Each rotor of a toy quadcopter needs a guard that meets a flat wall before the blades do, whether the wall comes from 37 degrees to one side of the arm's line or 53 degrees to the other, and that absorbs a 65 mJ knock (130 g at 1 m/s) without touching a blade. From the rotor axis at floor level, the blades sweep a radius of 67.5 mm and their tips reach down to 65.4 mm; the guard stands on a round deck at 32.5 mm, whose rim (outer radius 15.3, 1 mm thick, top at 36 mm) is missing over 96 degrees on the outer side. The deck has two 2.7 mm holes at radius 9 mm, 35 degrees either side of the arm's line, and a lug at radius 17.4 mm, top at 31 mm, has a pilot hole for a 1.4 mm screw; customers replace guards themselves, and 400,000 are made a year.

The knock has to be absorbed by bending, so I mould the guard in polypropylene and give it distance: a bow of radius 88.5 mm, 20 mm outside the blades. It spans 87 degrees. Square walls meet it near its ends, which rise to 68 mm, level with the blades, and finish in 3.8 mm balls.

Two spokes carry the bow and pass about 16 mm under the blade tips. They are 4.5 mm wide and up to 4.5 mm deep, with a channel open below that leaves a skin of about 0.8 mm. Both ends stay solid, and each spoke flares to 8.8 mm where it joins the bow.

The root completes the missing rim. Two 2.5 mm pegs take the twist, so one screw is enough. The mould parts through the middle of spokes and bow, without side cores.

With spokes 4.2 mm wide, a skin of 0.75 mm and a bow to match, I estimate 57 mJ before a spoke meets the blade, 8 mJ short of the 65 asked. So every section of the bow, and of the spokes beyond the deck, is 7% larger than that in width, depth and skin. Stiffness grows with the fourth power of the section's size, which gives 57 x 1.07^4 = 75 mJ over nearly the same travel. A test must settle it.

The part in CadQuery (millimetres):

```python
"""Guard."""

import math
import cadquery as cq

THIN = 0.8  # skin of the spokes
CLEAR_R = 0.8
HEAD_ROOM_R = 1.55
POD_R = 15.5
POD_RIM = 36
POD_DECK = 32.5
RIM_T = 1
LUG_X = 17.4
LUG_TOP = 31
BOW_R, BALL_R, BALL_ANGLE, BALL_Z = 88.5, 1.9, 43.5, 68
BOW = [(0, 57, 2.14, 2.89), (13, 57.2, 2.14, 2.89), (26, 58.7, 2.25, 3), (33, 61.4, 2.03, 2.68), (37.5, 64.9, 1.82, 2.25), (41, 67.5, 1.61, 1.93), (BALL_ANGLE, BALL_Z, 1.5, 1.71)]  # angle, z, width, height
SPOKE_ROOT, SPOKE_ANGLE, SPOKE_W = (12.2, 8.7), 24.5, 4.5
SPOKE = [(0, 34.2, 3.2), (8, 34.2, 4.28), (20, 35.3, 4.5), (35, 39.6, 4.28), (50, 45.9, 3.85), (63, 52.9, 3.21), (73.6, 58.5, 2.35)]  # run from the root, z, depth
FLARE, FLARE_T, FLARE_ROLL = [(69.5, 56.4, 4.2), (72, 57.7, 5.25), (73.6, 58.5, 8.8)], 1.6, 9  # blends a spoke into the bow: run, z, width
GUARD_ARC, PEG_AT, PEG_ANGLE, PEG_R, PEG_L = 47, 9, 35, 1.25, 2.6
GUARD_EYE_R, GUARD_EYE_TOP, GUARD_FLANGE, GUARD_FINGER = 2.7, 34.8, 1.8, 2.4


def tan(degrees):
    return math.tan(math.radians(degrees))


def polar(radius, degrees):
    return radius * math.cos(math.radians(degrees)), radius * math.sin(math.radians(degrees))


def outline(workplane, corners, r):
    """The wire within corners (x, y), which run anticlockwise, each rounded to radius r."""
    points = [cq.Vector(x, y) for x, y in corners]
    for k, point in enumerate(points):
        come, go = (point - points[k - 1]).normalized(), (points[(k + 1) % len(points)] - point).normalized()
        turn = come.getAngle(go)
        reach = r * math.tan(turn / 2)
        start, end = point - come * reach, point + go * reach
        middle = point + (go - come).normalized() * (r * (1 / math.cos(turn / 2) - 1))
        workplane = workplane.lineTo(start.x, start.y) if k else workplane.moveTo(start.x, start.y)
        workplane = workplane.threePointArc((middle.x, middle.y), (end.x, end.y))
    return workplane.close().val()


def loft(sections):
    return cq.Workplane(obj=cq.Solid.makeLoft(sections))


def turned(*profile, arc=360):
    """The profile (r, z) revolved about z."""
    solid = cq.Workplane("XZ").polyline(profile).close().revolve(arc, (0, 0), (0, 1))
    return solid.rotate((0, 0, 0), (0, 0, 1), -arc / 2) if arc < 360 else solid


def post(r, z0, z1, draft=0.6):
    """A round post or core pin from its root at z0 to its tip of radius r at z1."""
    return turned((0, z0), (r + abs(z1 - z0) * tan(draft), z0), (r, z1), (0, z1))


def upright(x, y, z, heading, width, height, r, roll=0, draft=0):
    """A rounded section that stands upright across a bar with this heading; it narrows upward by the draft angle."""
    plane = cq.Plane((x, y, z), xDir=(*polar(1, heading + 90), 0), normal=(*polar(1, heading), 0))
    lean = height / 2 * tan(draft)
    low, high = width / 2 + lean, width / 2 - lean
    corners = [(-low, -height / 2), (low, -height / 2), (high, height / 2), (-high, height / 2)]
    return outline(cq.Workplane(plane).transformed(rotate=(0, 0, roll)), corners, r)


def spoke_section(run, z, *shape, **lean):
    x, y = polar(run, SPOKE_ANGLE)
    return upright(SPOKE_ROOT[0] + x, SPOKE_ROOT[1] + y, z, SPOKE_ANGLE, *shape, **lean)


def spoke_channel():
    return loft([spoke_section(run, z - THIN - 0.3, SPOKE_W - 2 * THIN - 0.05, depth + 0.6, 0.4, draft=1.2) for run, z, depth in SPOKE[1:-1]])


def make_spoke():
    """Solid at its root and its tip, and a deep channel between them, open below."""
    return (
        loft([spoke_section(run, z, SPOKE_W, depth, 0.5) for run, z, depth in SPOKE])
        .cut(spoke_channel())
        .union(loft([spoke_section(run, z, width, FLARE_T, 0.5, roll=FLARE_ROLL) for run, z, width in FLARE]))
    )


def make_guard():
    rim_r = POD_R - 0.2
    stations = [(-angle, *rest) for angle, *rest in BOW[:0:-1]] + BOW
    guard = loft([upright(*polar(BOW_R, angle), z, angle + 90, width, height, 0.3 * width) for angle, z, width, height in stations])
    ball = cq.Workplane("XY").sphere(BALL_R).translate((BOW_R, 0, BALL_Z))
    for side in (-1, 1):
        guard = guard.union(ball.rotate((0, 0, 0), (0, 0, 1), side * BALL_ANGLE))
    spoke = make_spoke()
    guard = guard.union(spoke).union(spoke.mirror("XZ"))

    # the root fills the gap in the pod's rim, and is pegged and screwed down
    guard = guard.union(turned((rim_r - RIM_T, POD_DECK), (rim_r + 0.05, POD_DECK), (rim_r, POD_RIM - 0.3), (rim_r - 0.3, POD_RIM), (rim_r - RIM_T + 0.1, POD_RIM), arc=2 * GUARD_ARC))
    guard = guard.union(turned((rim_r - 3, POD_DECK), (rim_r - 0.5, POD_DECK), (rim_r - 0.5, POD_DECK + GUARD_FLANGE), (rim_r - 3, POD_DECK + GUARD_FLANGE), arc=2 * PEG_ANGLE))  # flange from peg to peg
    guard = guard.union(
        cq.Workplane("XY", origin=((rim_r - 0.9 + LUG_X) / 2, 0, POD_DECK))
        .rect(LUG_X - rim_r + 0.9, 2 * GUARD_EYE_R - 0.4)
        .extrude(GUARD_EYE_TOP - 0.3 - POD_DECK)
    )

    finger = (
        cq.Workplane("XY", origin=((PEG_AT + rim_r - 2.2) / 2, 0, POD_DECK))
        .rect(rim_r - PEG_AT + 1, 3)
        .extrude(GUARD_FINGER)
        .edges("|Z")
        .fillet(1.4)
    )
    peg = turned(
        (0, POD_DECK + 0.5), (PEG_R, POD_DECK + 0.5), (PEG_R - 0.03, POD_DECK - PEG_L + 0.4), (PEG_R - 0.4, POD_DECK - PEG_L), (0, POD_DECK - PEG_L)
    ).translate((PEG_AT, 0, 0))
    for angle in (PEG_ANGLE, -PEG_ANGLE):
        guard = guard.union(finger.rotate((0, 0, 0), (0, 0, 1), angle))
        guard = guard.union(peg.rotate((0, 0, 0), (0, 0, 1), angle))

    eye = turned(
        (0, LUG_TOP), (GUARD_EYE_R - 0.05, LUG_TOP), (GUARD_EYE_R, POD_DECK + 1), (GUARD_EYE_R - 0.05, GUARD_EYE_TOP - 0.3), (GUARD_EYE_R - 0.35, GUARD_EYE_TOP), (0, GUARD_EYE_TOP)
    )
    guard = (
        guard.union(eye.translate((LUG_X, 0, 0)))
        .cut(post(HEAD_ROOM_R, POD_RIM + 1, POD_DECK + 0.4).translate((LUG_X, 0, 0)))
        .cut(post(CLEAR_R, LUG_TOP - 1, POD_RIM, 0).translate((LUG_X, 0, 0)))
    )
    return guard.cut(turned((14, LUG_TOP - 1), (POD_R + 0.05, LUG_TOP - 1), (POD_R + 0.05, POD_DECK), (14, POD_DECK), arc=30))


result = make_guard()
```
